The plastic rear cover of a servo motor must keep out dust and water jets (IP65) where it meets the aluminium bracket. This part seals that joint.

- The bracket's flat face surrounds a raised round deck, 53.8 mm in diameter.
- Outside, both parts follow a 59.6 mm cylinder with four ribs. Each rib's outer face is 30.05 mm from the centre plane, from 10.2 to 16.6 mm off the other one; it then slopes back and meets the cylinder 46° round from that other plane.
- Four M2.5 screws pass through at 26.4 and 14.6 mm from the two planes.
- Stops in the cover hold the closed gap at 0.8 mm.
- The cover's rim has a bead 0.2 mm high and 0.8 wide, at radius 27.9.
- Housing at 90 °C, with oil mist about.

50,000 a year.

Both faces are flat, so a flat gasket cut from sheet on a steel-rule die is enough, and it needs no mould. NBR stands the oil mist and the 90 °C.

The sheet is 1 mm thick. The stops close the gap to 0.8, which squeezes it by a fifth, and the cover's bead bites in further along one line.

The opening is 53.8 mm, the same as the deck, so the gasket centres itself there during assembly. The screw holes are 3 mm for M2.5 screws. Their inner edges lie at radius 28.7, outside the bead's 28.3, so the sealing line runs unbroken inside all four screws and water in a screw hole stays out of the motor.

The outline follows the body and its ribs but stands 0.1 mm proud all round, so a gasket that sits slightly off still fills the joint to its edge.

The model, in FreeCAD:

```python
"""Cap gasket."""

import FreeCAD as App
import Part
from FreeCAD import Vector
from math import cos, radians, sin, sqrt

BODY_R = 29.5
RIB_OUT, RIB_IN, RIB_TOP, RIB_FOOT = 29.75, 10.5, 16.4, 46  # outer face, step, corner, angle where the slope starts
CAST_BLEND = 20
REAR_FLARE = 0.3
TIE_X = 26.4
TIE_Y = 14.6
DECK_D = 53.8
GASKET_T = 1


def polar(r, angle):
    return r * cos(radians(angle)), r * sin(radians(angle))


def four(x, y):
    return [(sx * x, sy * y) for sx in (1, -1) for sy in (1, -1)]


TIES = four(TIE_X, TIE_Y)


def near(shape, points, reach=0.3):
    """The upright edges that stand at these points."""
    return [
        e for e in shape.Edges
        if e.BoundBox.ZLength > reach
        and any(abs(e.CenterOfMass.x - x) < reach and abs(e.CenterOfMass.y - y) < reach for x, y in points)
    ]


def body_slice(height, grow=0, blend=CAST_BLEND):
    """A slice of the body, larger all round by grow."""
    r, out, step, top = BODY_R + grow, RIB_OUT + grow, RIB_IN - grow, RIB_TOP + 0.6 * grow
    foot = polar(r, RIB_FOOT)
    notch = sqrt(r**2 - step**2), step

    # half the outline, from the lower right step round to the upper left one
    right = Part.Arc(Vector(notch[0], -step, 0), Vector(r, 0, 0), Vector(notch[0], step, 0)).toShape()
    rib = Part.makePolygon([Vector(x, y, 0) for x, y in (notch, (out, step), (out, top), foot)])
    crown = Part.Arc(Vector(foot[0], foot[1], 0), Vector(0, r, 0), Vector(-foot[0], foot[1], 0)).toShape()
    left_rib = Part.makePolygon(
        [Vector(-x, y, 0) for x, y in (foot, (out, top), (out, step), notch)]
    )
    half = [right] + rib.Edges + [crown] + left_rib.Edges
    other_half = [e.rotated(Vector(0, 0, 0), Vector(0, 0, 1), 180) for e in half]
    body = Part.Face(Part.Wire(half + other_half)).extrude(Vector(0, 0, height))

    body = body.makeFillet(blend - grow, near(body, four(*foot)))
    body = body.makeFillet(2.2 + grow, near(body, four(out, top)))
    body = body.makeFillet(0.7 + grow, near(body, four(out, step)))
    body = body.makeFillet(0.9 - grow, near(body, four(*notch)))
    return body


gasket = body_slice(GASKET_T, REAR_FLARE + 0.1)
holes = [Part.makeCylinder(DECK_D / 2, GASKET_T + 2, Vector(0, 0, -1))]
holes += [Part.makeCylinder(1.5, GASKET_T + 2, Vector(x, y, -1)) for x, y in TIES]

result = gasket.cut(holes)
Part.show(result)
```
